This is the arched frame that spans the bed of an ornate book press and holds the screw's nut. Heights are from the bed, x from the screw's axis.

- Seats: flat ears, out to x = ±178 mm and 63 mm deep. M14 studs at x = ±140 mm go 22 mm up into the frame.
- Nut: a sleeve 33.07 mm outside and 56 mm long, its ends tapered over 2 mm, underside at 111.5 mm. It is pressed in from below and must stand 0.5 mm proud. A 26 mm screw passes on upwards.
- Platen: rises 70 mm from the bed. The frame must stop it turning, against 23 N m. Each side has a lug 11 mm thick and 28 mm wide, its tips at x = 121 mm, with a slot 12 mm wide in to x = 112 mm.
- Above: keep below 230 mm, where the handle turns.

Worst load is 20 kN upwards on the nut. We need 1,000 a year, richly ornamented.

The thrust bends the crown with up to 20 kN x 280 mm / 4 = 1,400 N m, top in tension. The 48 mm hub keeps 7.5 mm walls beside the sleeve, about 104 mm deep: 50 MPa nominal, with an estimated local peak near 150. Grey iron is weak in tension, so this is ductile iron, EN-GJS-500-7.

It is sand cast, parted on the plane of the arch. Leaves and beads therefore draw to front or back, and the arch is a 24 mm rim round a sunk 10 mm web.

The hub is bored 33 mm up to a shoulder with a 28 mm hole, so thrust seats the sleeve harder. Soles and bore are cut in one set-up to keep the screw square.

A 10 mm rib inside each leg, nose at x = 116.5 mm, enters the platen's slot by 4.5 mm with 1 mm free on each flank. It stays as cast, which that play allows. Flats at x = 124 mm clear the lug tips by 3 mm.

CAD program (build123d, mm):

```python
"""Yoke."""

from math import cos, radians, sin, tan
from build123d import *

DRAFT = 2
SLOPE = tan(radians(DRAFT))
STOCK = 3  # cast on where a face is machined
UP = (Align.CENTER, Align.CENTER, Align.MIN)
DOWN = (Align.CENTER, Align.CENTER, Align.MAX)
LEG_X = 140
STUD = 14
RIM_T, RIM_R = 24, 3.5
ARCH = [(10, 204.5), (50, 202.5), (82, 187), (91, 184.5), (101, 187), (134, 155), (156, 111), (157, 92), (154, 75),
        (140, 70), (126, 75), (108, 111), (70, 121.5), (46, 127), (10, 116)]
PANEL = [(18, 198.5), (52, 195), (82, 179.5), (88, 177), (95, 177.5), (126, 149), (143.5, 106), (139, 97.5), (131, 100.5),
         (105, 128.5), (68, 131), (45, 137), (18, 128)]
WEB = [(29, 191), (52, 187.5), (80, 173.5), (86, 171), (92, 170.5), (119, 145), (137, 111), (135.5, 108), (132.5, 109.5),
       (105, 135.5), (68, 138), (46, 143.5), (29, 139)]
PANEL_LEVELS = [(20, -0.3), (9.8, 0.05), (9, 0.4), (5, 1)]  # distance from the parting, share of the way from PANEL to WEB
HUB_Z0, HUB_MID, HUB_Z1, HUB_R = 112, 164, 216, 24
HUB = [(18.5, HUB_Z0), [(19.5, 114), (22, 115), (23, 117)], [(23.5, 118), (25.5, 119), (26, 120.5)], (24.5, 121.5), (24.5, 128),
       [(25, 128.5), (26, 129.5), (25, 130.5)], (HUB_R, 132), (HUB_R, 158), (25, 159.5), (23, 161), (23, 167), (25, 168.5), (HUB_R, 170),
       (HUB_R, 196), (25, 198), (25, 204.5), [(27, 205), (28, 206), (27, 207.5)], [(26, 208), (24, 212), (20, 213.5)],
       [(18.5, 214), (18, 215.2), (17, HUB_Z1)]]
HUB_BEADS = [(124.7, 24.5, 3.1, 15, 4), (HUB_MID, 23, 3.4, 18, 3), (201.3, 25.5, 3, 14, 4)]  # z, ring, radius, degrees apart, beads each side
HUB_LEAF_ANGLES, FLUTE_FROM, FLUTE_W = (-48, -16, 16, 48), 6.5, 4
FLUTES = [(-10, 26), (0, 31.5), (10, 26)]  # degrees from the middle of a leaf, reach from the middle of the hub
DART_ANGLES, DART_REACH, DART_W = (-32, 0, 32), (26.5, 31.5), 4.5  # small tongues between the tips of the leaves
PLINTH_W, PLINTH_H, PLINTH_R = 54, 8.5, 2
LEG = [(25, 6), [(25, 9), (23, 15), (18, 19)], [(18, 19), (21, 25), (22, 33), (19.5, 47), (17.5, 58), (18, 72), (18.3, 86), (16, 101), (8, 114)]]
GADROON_ANGLES, GADROON_ENDS, GADROON_W = (0, 24, 48, 70), [(24.8, 9), (18.5, 18.5)], 9.5
GUIDE_X, GUIDE_TOP = 116.5, 105
GUIDE_T, GUSSET, FLAT_X, FLAT_TOP = 10, 1.5, 124, 84
CUSP_X, CUSP = 70.5, [(1.5, 112.5), [(1.6, 112.6), (4, 118), (9, 123)], (9, 127)]
RELIEF = 2
LEG_LEAVES = [((0, 20.5), (0, 42), 3), ((0, 43), (0, 60), 2.5), ((2, 21), (9.5, 33), 4.5), ((2, 29), (9.5, 41), 4.5), ((2, 38), (7.5, 50), 4),
              ((8.5, 47), (3, 60), 3.5), ((11.5, 22), (12, 41), 3), ((11.5, 42), (10, 61), 3),
              ((14, 23), (19.5, 36), 4.5), ((14, 33), (18, 46), 4), ((13.5, 44), (15.5, 58), 3.5)]
LEG_BEADS = [(10, 15, 65, 4.5), (-10, 15, 65, 4.5), (19.5, 2, 66, 3.7), (0, 16, 76, 4.5)]  # curled tips: x, y, z, radius
RIM_BEADS = [(115, 11, 168, 3.5), (131, 12, 150, 4), (145, 12, 126, 3.7), (88, 11, 127, 3), (113, 12, 115, 4),
             (123, 13.5, 159, 3), (149, 14.5, 112, 3), (99, 13, 122.5, 2.8), (120, 14, 105, 3), (127, 17.5, 95, 3.3)]
HUSKS = [((117, 163), (106, 190), 11, 21), ((104, 183), (115.5, 189.5), 8, 14),
         ((130, 149), (111, 174), 11, 30), ((146, 125), (128, 156), 12, 32), ((152, 100), (143, 134), 11, 32),
         ((108, 117), (82, 128), 8, 29), ((125, 99), (107, 121), 10, 32), ((136, 78), (121, 106), 11, 39), ((141, 72), (150, 106), 15, 42),
         ((157.5, 20), (156.5, 57), 13.5, 15)]
HUB_HOLE, STUD_DRILL, STUD_DRILL_L, STUD_TAP_L = 28, 12, 32, 26
NUT_D = 33
NUT_L = 56
MOUTH_L = 1
MOUTH = 30
NUT_PROUD = 0.5  # the rising platen stops against the sleeve, not the hub, so opening hard can't draw the sleeve out
NUT_SEAT_L = NUT_L - NUT_PROUD


def turned(profile, plane=Plane.XZ):
    """A solid about the plane's y axis, from (radius, height) corners, arcs of three points and splines of more."""
    runs = [run if isinstance(run, list) else [run] for run in profile]
    runs = [[(0, runs[0][0][1])], *runs, [(0, runs[-1][-1][1])]]
    with BuildPart() as part:
        with BuildSketch(plane):
            with BuildLine():
                for run, following in zip(runs, runs[1:] + runs[:1]):
                    if len(run) == 3:
                        ThreePointArc(*run)
                    elif len(run) > 3:
                        Spline(*run)
                    if Vector(run[-1]) != Vector(following[0]):
                        Line(run[-1], following[0])
            make_face()
        revolve(axis=Axis(plane.origin, plane.y_dir))
    return part.part


def arcs(points):
    """A face bounded by a chain of three-point arcs and one closing line."""
    with BuildSketch() as sketch:
        with BuildLine():
            for k in range(0, len(points) - 2, 2):
                ThreePointArc(*points[k:k + 3])
            Line(points[-1], points[0])
        make_face()
    return sketch.sketch


def ellipsoid(centre, along, across, depth):
    """An ellipsoid from three half axes, the last of them along y, which is the way the pattern draws."""
    rows = [[*row] for row in zip((0, depth, 0), across, along, centre)]
    return Solid.make_sphere(1).transform_geometry(Matrix(rows + [[0, 0, 0, 1]]))


def husk(root, tip, width, thickness):
    """A plump leaf that lies across the parting."""
    a, b = Vector(root[0], 0, root[1]), Vector(tip[0], 0, tip[1])
    return ellipsoid((a + b) / 2, (b - a) / 2, (b - a).cross(Vector(0, 1, 0)).normalized() * width / 2, thickness / 2)


def relief(leaves, ground, height=RELIEF):
    """Rounded leaves (root, tip, width) on the front and back of a turned shape, with no undercut."""
    def hit(x, z):
        return ground.find_intersection_points(Axis((x, -50, z), (0, 1, 0)))[0]
    front = []
    for root, tip, width in leaves:
        (a, _), (b, _) = hit(*root), hit(*tip)
        top, normal = hit((a.X + b.X) / 2, (a.Z + b.Z) / 2)
        centre = (a + b) / 2 + Vector(0, 0.4 / abs(normal.Y), 0)
        across = (b - a).cross(normal).normalized() * -width / 2
        front.append(ellipsoid(centre, (b - a) / 2, across, centre.Y - top.Y + height / abs(normal.Y) ** 0.5))
    return front + [leaf.mirror(Plane.XZ) for leaf in front]


def both_sides(leaves):
    """The leaves and their mirror images about x = 0."""
    return leaves + [((-a[0], a[1]), (-b[0], b[1]), w) for a, b, w in leaves if a[0] or b[0]]


def bead(x, y, z, r):
    """A bead on front and back, drawn out to the parting so that it leaves the sand."""
    cap = [(r * cos(radians(a)), y + r * sin(radians(a))) for a in (DRAFT, 45, 90)]
    waist = (cap[0][0] + cap[0][1] * SLOPE, 0)
    return turned([[(u, -v) for u, v in cap[::-1]], waist, cap], Plane((x, 0, z), x_dir=(0, 0, 1), z_dir=(-1, 0, 0)))


def panel(side):
    """The sunk panel on one face of the arch: a step, then a slope down to the web."""
    with BuildPart() as part:
        for y, t in PANEL_LEVELS:
            with BuildSketch(Plane.XZ.offset(side * y)):
                add(arcs([(a + (c - a) * t, b + (d - b) * t) for (a, b), (c, d) in zip(PANEL, WEB)]))
        loft(ruled=True)
    return part.part


def leg_ornament(leg):
    """Gadroons round the foot, acanthus leaves on the bulb, and their curled tips."""
    gadroons = [(*[(r * sin(radians(a)), z) for r, z in GADROON_ENDS], GADROON_W) for a in GADROON_ANGLES]
    return relief(both_sides(gadroons + LEG_LEAVES), leg) + [bead(*b) for b in LEG_BEADS]


def yoke_half(as_cast):
    """One side of the arch, with its leg, plinth and guide rib."""
    leg = turned(LEG)
    with BuildPart() as part:
        with BuildSketch(Plane.XZ):
            add(arcs(ARCH))
        extrude(amount=RIM_T / 2, taper=DRAFT, both=True)
        faces = part.faces().sort_by(Axis.Y)
        fillet(faces[0].edges() + faces[-1].edges(), RIM_R)
        add([Pos(LEG_X, 0, 0) * leg, Pos(CUSP_X, 0, 0) * turned(CUSP)])
        add([panel(1), panel(-1)], mode=Mode.SUBTRACT)
        with BuildPart() as plinth:
            with BuildSketch(Plane.XZ):
                with Locations((LEG_X, -STOCK - 1)):
                    Rectangle(PLINTH_W + 1, PLINTH_H + STOCK + 1.5, align=UP[1:])
            extrude(amount=PLINTH_W / 2, taper=DRAFT, both=True)
            fillet(plinth.edges().filter_by(lambda e: e.center().Z > 0 and abs(e.center().Y) > 1), PLINTH_R)
        add([husk(*leaf) for leaf in HUSKS] + [bead(*b) for b in RIM_BEADS] + [Pos(LEG_X, 0, 0) * o for o in leg_ornament(leg)])
        with BuildSketch(Plane.XY.offset(-2 * STOCK)):  # room for the platen's fork
            edge = FLAT_X + PLINTH_W * SLOPE
            Polygon((0, -PLINTH_W), (edge, -PLINTH_W), (FLAT_X, 0), (edge, PLINTH_W), (0, PLINTH_W), align=None)
        extrude(amount=FLAT_TOP + 2 * STOCK, mode=Mode.SUBTRACT)
        with BuildSketch(Plane.XY.offset(-STOCK)):  # guide rib, with gussets at its root
            flank, root = GUIDE_T / 2, FLAT_X + 1
            side = [(GUIDE_X + flank * SLOPE, flank), (root - GUSSET, flank), (root, flank + GUSSET), (root + GUSSET, flank + GUSSET)]
            Polygon((GUIDE_X, 0), *[(x, -y) for x, y in side], *side[::-1], align=None)
        extrude(amount=GUIDE_TOP + STOCK)
        if not as_cast:
            with BuildPart(mode=Mode.SUBTRACT), Locations((LEG_X, 0, 0)):
                Box(2 * PLINTH_W, 2 * PLINTH_W, 2 * STOCK, align=DOWN)
                Cylinder(STUD / 2, STUD_TAP_L, align=UP)
                Cylinder(STUD_DRILL / 2, STUD_DRILL_L, align=UP)
    return part.part


def yoke_hub():
    """The hub, with three rings of beads and two rows of fluted leaves."""
    flutes = [(HUB_R * sin(radians(angle + turn)), way, reach) for angle in HUB_LEAF_ANGLES for way in (1, -1) for turn, reach in FLUTES]
    leaves = [((x, HUB_MID + way * FLUTE_FROM), (x, HUB_MID + way * reach), FLUTE_W) for x, way, reach in flutes]
    leaves += [(*[(HUB_R * sin(radians(angle)), HUB_MID + way * reach) for reach in DART_REACH], DART_W) for angle in DART_ANGLES for way in (1, -1)]
    beads = [bead(ring * sin(radians(k * step)), ring * cos(radians(k * step)), z, r) for z, ring, r, step, n in HUB_BEADS for k in range(-n, n + 1)]
    hub = turned([(12, HUB_Z0 - STOCK - 0.5), (18, HUB_Z0 - STOCK), *HUB, (16.5, HUB_Z1 + STOCK), (12, HUB_Z1 + STOCK + 0.5)])
    with BuildPart() as part:
        add([hub, *relief(leaves, hub), *beads])
    return part.part


as_cast = False

half = yoke_half(as_cast)
with BuildPart() as part:
    add([yoke_hub(), half, half.mirror(Plane.YZ)])
    if not as_cast:
        mouth = NUT_D / 2 + MOUTH_L * tan(radians(MOUTH))
        add(turned([(HUB_R, HUB_Z0 - 2 * STOCK), (HUB_R, HUB_Z0), (mouth, HUB_Z0), (NUT_D / 2, HUB_Z0 + MOUTH_L), (NUT_D / 2, HUB_Z0 + NUT_SEAT_L),
                    (HUB_HOLE / 2, HUB_Z0 + NUT_SEAT_L), (HUB_HOLE / 2, HUB_Z1), (HUB_R, HUB_Z1), (HUB_R, HUB_Z1 + 2 * STOCK)]), mode=Mode.SUBTRACT)

result = part.part
```
